Two V-blades close on a wire from above and below. This part pulls the lower one up. Sizes in mm, blades open: x from the shear plane towards the incoming wire, z up from the wire.

- Rails: facing grooves, x −6.02 to 0.02, 40 across their floors, z 21 to 107, corner radius 0.5.
- Blade: 16 wide, 2.5 thick, lying on x = 0, heel at z −36. Two M3 holes, 8.8 apart, at z −32.
- Upper slide: 25.96 wide, z 16 to 68, in the same plane; its wings run close behind, with a radius of 0.5 in the corners where they join it. It sinks 5.4 as this part rises 5.4. The wire passes between.
- Link fork: pin at x 17, z 81.5. Its foot stands at x −1, z 76.5 to 90.5, with M4 threads 13 apart at z 81.5.
- Cutting force: 700 N.
- Oil dripped on top must reach rails, links and upper slide.
- 500 a year.

The crank is above the wire and the blade below it, with the upper slide between. So this slide is a frame, 135 × 39.96 × 6 mm, with a 26 mm window for the upper slide and the wire.

The link pushes 17 mm from the shear plane. The rails take that tilt over about 75 mm, with 700 × 17 / 75 = 160 N at each end. The 7 mm legs bend most at the window's top: (160 × 52 + 700 × 3) / 84 = 124 MPa.

Those ways slide at every cut, so I nitride and grind them; the blade's threads stay soft. Edges are chamfered 0.7 mm to clear the corners of the rails and, at the back of the window, of the upper slide.

A 1.5 mm ledge holds the blade's heel and edges, so its screws don't carry the cut. A 1 mm cross groove takes the upward push of the fork, whose screws are countersunk into the back. They still hold the fork against tilting: the link pushes 18 mm out from its foot, and the foot's top edge is 9 mm above the screws, so they pull with 700 × 18 / 9 = 1400 N, or 700 N each. An M4 screw of class 8.8, tightened to about 3 kN, keeps the foot shut. A dish and trough on top lead oil to the rails, and a groove down each face feeds links and upper slide.

The part in FreeCAD (millimetres):

```python
"""Lower slide. The long frame that draws the lower blade up."""

import FreeCAD as App
import Part
from FreeCAD import Vector
from math import cos, radians, sin, sqrt

RIGHT = Vector(1, 0, 0)
CLEARANCE = {3: 3.4, 4: 4.5, 5: 5.5, 6: 6.6}
SLIP = 0.02
ROOT_CHAMFER = 0.7
BLADE_L = 38
BLADE_W = 16
BLADE_HOLE_PITCH = 8.8
BLADE_NOTCH = 7
BLADE_HOLE_END = 4
BLADE_OPEN = 5
BLADE_HEEL = BLADE_OPEN - BLADE_NOTCH + BLADE_L
BLADE_HOLES = [(side * BLADE_HOLE_PITCH / 2, BLADE_HEEL - BLADE_HOLE_END) for side in (-1, 1)]
CARRIER_T, CARRIER_W, CARRIER_BOTTOM, CARRIER_TOP = 6, 40, -39, 96
WINDOW_W, WINDOW_BOTTOM, WINDOW_TOP, WINDOW_R = 26, -25, 73, 3.5
LEDGE_W, LEDGE_T, LEDGE_TOP = 22, 1.5, -27
OIL_WAY_D, OIL_WAY_DEPTH, OIL_DISH_R, TROUGH_W, TROUGH_DEPTH = 3, 0.4, 8, 2, 1.5
SLIDE_PLAY = 0.02
CRANK_AT = (17, 64)
CRANK_R = 6
LINK_L = 17
CRANK_START = 15
WRIST_RISE = CRANK_R * sin(radians(CRANK_START)) + sqrt(LINK_L**2 - (CRANK_R * cos(radians(CRANK_START))) ** 2)
LUG_H = 10
LUG_KEY = 1
LUG_SCREW_Y = 6.5
LUG_SINK_D = 9.4
LUG_HEEL = 9
BLADE_RELIEF_D = 3.5
BLADE_RELIEF_INSET = 1


def span(y0, y1, z0, z1, radius):
    """A block as thick as the carrier, with rounded corners."""
    block = Part.makeBox(CARRIER_T, y1 - y0, z1 - z0, Vector(-CARRIER_T, y0, z0))
    corners = [e for e in block.Edges if abs(e.CenterOfMass.x + CARRIER_T / 2) < 1e-6]
    return block.makeFillet(radius, corners)


def oil_way(start, end):
    """A round-bottomed groove."""
    run = end - start
    return Part.makeCylinder(OIL_WAY_D / 2, run.Length, start, run)


def blade_seat():
    """What holds a blade by its heel and both edges, with reliefs for its corners."""
    width = BLADE_W + SLIP
    seat = Part.makeBox(LEDGE_T, width, BLADE_HEEL, Vector(0, -width / 2, -BLADE_HEEL))
    reliefs = [
        Part.makeCylinder(
            BLADE_RELIEF_D / 2,
            LEDGE_T,
            Vector(0, side * (BLADE_W / 2 - BLADE_RELIEF_INSET), -(BLADE_HEEL - BLADE_RELIEF_INSET)),
            RIGHT,
        )
        for side in (-1, 1)
    ]
    return seat.multiFuse(reliefs)


def seat_lug(part, z):
    """The cross groove of a slide lug, and its two countersunk holes from the back."""
    part = part.cut(Part.makeBox(LUG_KEY + 1, 2 * CARRIER_W, LUG_H / 2 + LUG_HEEL, Vector(-LUG_KEY, -CARRIER_W, z - LUG_H / 2)))
    hole_r, sink_r = CLEARANCE[4] / 2, LUG_SINK_D / 2
    for side in (-1, 1):
        at = Vector(-CARRIER_T, side * LUG_SCREW_Y, z)
        hole = Part.makeCylinder(hole_r, CARRIER_T, at, RIGHT)
        sink = Part.makeCone(sink_r, hole_r, sink_r - hole_r, at, RIGHT)
        part = part.cut(hole.fuse(sink))
    return part


half = CARRIER_W / 2 - SLIDE_PLAY
part = span(-half, half, CARRIER_BOTTOM, CARRIER_TOP, 1)
part = part.cut(span(-WINDOW_W / 2, WINDOW_W / 2, WINDOW_BOTTOM, WINDOW_TOP, WINDOW_R))
# a dish under the oil filler; its trough feeds both rails, and grooves lead down to the links and the upper slide
part = part.cut(Part.makeCylinder(OIL_DISH_R, CARRIER_T, Vector(-CARRIER_T, 0, CARRIER_TOP + OIL_DISH_R - TROUGH_DEPTH), RIGHT))

window_edges = [
    e
    for e in part.Edges
    if abs(e.CenterOfMass.x + CARRIER_T) < 1e-6
    and abs(e.CenterOfMass.y) < WINDOW_W / 2 + 0.1
    and WINDOW_BOTTOM - 0.1 < e.CenterOfMass.z < WINDOW_TOP + 0.1
]
part = part.makeChamfer(ROOT_CHAMFER, window_edges)

section = Part.makeBox(CARRIER_T, 2 * half, CARRIER_TOP - CARRIER_BOTTOM, Vector(-CARRIER_T, -half, CARRIER_BOTTOM))
section = section.makeChamfer(ROOT_CHAMFER, [e for e in section.Edges if e.Length > CARRIER_W])
part = part.common(section).removeSplitter()

part = part.cut(
    Part.makeBox(TROUGH_W, CARRIER_W, TROUGH_DEPTH, Vector(-(CARRIER_T + TROUGH_W) / 2, -CARRIER_W / 2, CARRIER_TOP - TROUGH_DEPTH))
)
wrist_z = CRANK_AT[1] + WRIST_RISE
oil_way_x = OIL_WAY_D / 2 - OIL_WAY_DEPTH
part = part.cut(oil_way(Vector(oil_way_x, 0, wrist_z), Vector(oil_way_x, 0, CARRIER_TOP)))
part = part.cut(oil_way(Vector(-CARRIER_T - oil_way_x, 0, CARRIER_TOP), Vector(-CARRIER_T - oil_way_x, 0, WINDOW_TOP - OIL_WAY_D)))

ledge = Part.makeBox(LEDGE_T, LEDGE_W, LEDGE_TOP - CARRIER_BOTTOM, Vector(0, -LEDGE_W / 2, CARRIER_BOTTOM))
part = part.fuse(ledge.cut(blade_seat())).removeSplitter()
for y, z in BLADE_HOLES:
    part = part.cut(Part.makeCylinder(3 / 2, CARRIER_T, Vector(-CARRIER_T, y, -z), RIGHT))
part = seat_lug(part, wrist_z)

result = part.removeSplitter()
Part.show(result)
```
